As a grinder's table runs out, this part on its front tells the control first that the wheel is clear of the dresser and then that the table is out, by passing two inductive sensors 64 mm apart. From the middle of the table's T-slot, which has a 10 mm throat, and from the table's side, their 12 mm noses face the table 29 mm up and 34.5 mm out, and respond to steel within 2 mm. Two kinds of sensor belong to other dogs and must stay silent, one facing the table between the first two, 8 mm below the slot and as far out, and others looking up from 17.5 mm below the slot, 14 mm out; the place is splashed with coolant, and 20 parts are needed a year.

This dog has to trip two sensors and pass the others unseen, so only a part of it stands forward. It is milled from C45, which inductive sensors detect well, and blackened.

The body is 28 mm deep. A land on its upper part, 18 to 40 mm above the slot, reaches 33 mm out and passes its two sensors at 1.5 mm. The sensor below looks at the body instead, 6.5 mm away, and doesn't respond. With the whole front at 33 mm it would. The underside ends 11 mm below the slot, which also keeps 6.5 mm from the sensors that look up.

The width is 35 mm. Between the noses of the two sensors there are 64 − 12 = 52 mm, so the land can never cover both and the two signals stay apart.

A tongue 9.9 mm wide sits in the slot's throat and stops the dog from turning. One M8 screw with a sunk head clamps it to a T-nut.

The part in build123d (millimetres):

```python
"""End dog."""

import math
from build123d import *

X, Y, Z = Vector(1, 0, 0), Vector(0, 1, 0), Vector(0, 0, 1)
ADD, CUT = Mode.ADD, Mode.SUBTRACT
STANDING = (Align.CENTER, Align.CENTER, Align.MIN)
PITCH = {3: 0.5, 4: 0.7, 5: 0.8, 6: 1, 8: 1.25, 10: 1.5, 12: 1.75, 16: 2}
CLEARANCE = {3: 3.4, 4: 4.5, 5: 5.5, 6: 6.6, 8: 9, 10: 11, 12: 13.5}
COUNTERBORE = {3: 6.5, 4: 8, 5: 10, 6: 11, 8: 15, 10: 18, 12: 20}
CAP_HEAD = {3: (5.5, 2.5), 4: (7, 3), 5: (8.5, 4), 6: (10, 5), 8: (13, 6), 10: (16, 8), 12: (18, 10)}  # across, key
BUTTON_HEAD = {3: (5.7, 1.65, 2), 4: (7.6, 2.2, 2.5), 5: (9.5, 2.75, 3), 6: (10.5, 3.3, 4)}  # across, high, key
HEXAGON = {6: (10, 4, 5.2), 8: (13, 5.3, 6.8), 10: (16, 6.4, 8.4), 12: (18, 7.5, 10.8)}  # flats, head, nut
CAP = "ISO4762"
BUTTON = "ISO7380"
HEX = "ISO4017"


def facing(at, way, across=None):
    """A place whose z points along way, and whose x points along across."""
    way = Vector(way)
    return Plane(at, x_dir=across or (Y * way.X if abs(way.X) > 0.99 else X), z_dir=way).location


def both(half, middle=0):
    return (middle - half, middle + half)


def polar(radius, angle, centre=(0, 0)):
    return (centre[0] + radius * math.cos(math.radians(angle)), centre[1] + radius * math.sin(math.radians(angle)))


class Screws:
    """Like screws of one joint: places under their heads, the way the heads look, and the grip down to the tapped face."""

    def __init__(self, kind, d, length, way, grip, places):
        self.kind, self.d, self.length, self.way, self.grip, self.places = kind, d, length, way, grip, places
        self.standard = f"{kind} M{d}x{length}"

    def seats(self, frame=Location(), down=0):
        return [frame * facing(at, self.way) * Pos(0, 0, -down) for at in self.places]

    def clear(self, frame=Location(), sunk=0):
        """Drills the clearance holes, with counterbores if the heads are sunk."""
        r, wide = CLEARANCE[self.d] / 2, COUNTERBORE[self.d] / 2
        top = [(0, r), (0, wide), (sunk, wide), (sunk, 0)] if sunk else [(0, r), (0, 0)]
        sink([(-self.grip, 0), (-self.grip, r), *top], self.seats(frame))

    def tap(self, frame=Location(), through=0):
        add(self.tapped(frame, through), mode=CUT)

    def tapped(self, frame, through=0):
        """The tapped holes, through a wall, or blind: two pitches past the tip, and drilled two more."""
        r, pitch = self.d / 2, PITCH[self.d]
        deep = through or math.ceil(self.length - self.grip + 2 * pitch)
        core = [(-deep, 0)] if through else [(-deep, r - pitch / 2), (-deep - 2 * pitch, r - pitch / 2), (-deep - 2 * pitch, 0)]
        return holes([(0, 0), (0, r), (-deep, r), *core], self.seats(frame, self.grip))

    def piece(self):
        return make_screw(self.kind, self.d, self.length)

    def copies(self, *frames):
        return copies(self.piece(), [seat for frame in frames for seat in self.seats(frame)])


T_SLOT = (10, 10, 16, 18)
DOG_DEEP = 28
DOG_LAND = 33
END_DOG_SIZE = (both(17.5), (-11, 40))
END_DOG_TRACK = 18
DOG_TONGUE = 3
DOG_SCREW = Screws(CAP, 8, 35, -Y, 19, [(0, -19, 0)])


def copies(piece, places, frame=Location()):
    return [frame * place * piece for place in places]


def outline(points):
    """A sketch through the corners (u, v) or (u, v, radius)."""
    area = sum(a[0] * b[1] - b[0] * a[1] for a, b in zip(points, [*points[1:], points[0]]))
    with BuildSketch() as sketch:
        Polygon(*[p[:2] for p in (points if area > 0 else points[::-1])], align=None)
        for u, v, *radius in points:
            if radius and radius[0]:
                fillet(sketch.vertices().sort_by_distance((u, v, 0))[0], radius[0])
    return sketch.sketch


def prism(shape, axis, span, mode=ADD):
    """Extrudes corners or a sketch over a span of an axis; (u, v) are (y, z) on X, (x, z) on Y and (x, y) on Z."""
    plane = Plane.YZ if axis is X else Plane.XZ if axis is Y else Plane.XY
    sketch = outline(shape) if isinstance(shape, list) else shape
    extrude(Pos(axis * min(span)) * plane.location * sketch, amount=abs(span[1] - span[0]), dir=axis, mode=mode)


def block(xs, ys, zs, mode=ADD, r=0, axis=Z):
    """A block between these limits; its edges along the axis have radius r."""
    us, vs, span = (ys, zs, xs) if axis is X else (xs, zs, ys) if axis is Y else (xs, ys, zs)
    prism(oblong(us, vs, r), axis, span, mode)


def oblong(us, vs, r=0):
    return [(us[0], vs[0], r), (us[1], vs[0], r), (us[1], vs[1], r), (us[0], vs[1], r)]


def boss(d, places, way, length, mode=ADD):
    """Cylinders from a point, or from each of a list, along a way."""
    with Locations(*[Plane(at, z_dir=way).location for at in (places if isinstance(places, list) else [places])]):
        Cylinder(d / 2, length, align=STANDING, mode=mode)


def bore(d, places, way, depth):
    boss(d, places, way, depth, CUT)


def turn(profile, axis=Z, mode=ADD, at=(0, 0, 0)):
    """Revolves the corners (place along the axis, radius[, fillet]) about the axis through at."""
    plane = Plane(at, x_dir=axis, z_dir=Y if axis is Z else Z)
    revolve(plane.location * outline(profile), Axis(at, axis), mode=mode)


def holes(profile, places):
    with BuildPart() as hole:
        turn(profile)
    return copies(hole.part, places)


def sink(profile, places):
    """Cuts a stepped hole at each place."""
    add(holes(profile, places), mode=CUT)


def hexagon(flats, axis, span, mode=ADD, centre=(0, 0)):
    prism([polar(flats / math.sqrt(3), 60 * k, centre) for k in range(6)], axis, span, mode)


def make_screw(kind, d, length):
    with BuildPart() as screw:
        shank = [(-length, 0), (-length, 0.4 * d), (0.1 * d - length, d / 2), (0, d / 2)]
        if kind == CAP:
            across, key = CAP_HEAD[d]
            turn([*shank, (0, across / 2), (0.9 * d, across / 2), (d, 0.45 * across), (d, 0)])
            hexagon(key, Z, (0.45 * d, d), CUT)
        elif kind == BUTTON:
            across, high, key = BUTTON_HEAD[d]
            turn([*shank, (0, across / 2), (0.15 * high, across / 2), (0.65 * high, 0.39 * across), (high, 0.25 * across), (high, 0)])
            hexagon(key, Z, (0.4 * high, high), CUT)
        else:
            turn([*shank, (0, 0)])
            if kind == HEX:
                hexagon(HEXAGON[d][0], Z, (0, HEXAGON[d][1]))
            else:
                hexagon(d / 2, Z, (-0.4 * d, 0), CUT)
    return screw.part


def dog(xs, zs, land=None):
    with BuildPart() as body:
        r = 0 if land else 3
        prism([(xs[0], 0), (xs[1], 0), (xs[1], -DOG_DEEP, r), (xs[0], -DOG_DEEP, r)], Z, zs)
        if land:
            block(land[0], (-DOG_LAND, -DOG_DEEP), land[1])
        block(xs, (0, DOG_TONGUE), both(T_SLOT[0] / 2 - 0.05))
        bore(CLEARANCE[DOG_SCREW.d], (0, 0, 0), Y, DOG_TONGUE)
        DOG_SCREW.clear(sunk=10)
    return body.part


xs, zs = END_DOG_SIZE

result = dog(xs, zs, (xs, (END_DOG_TRACK, zs[1])))
```
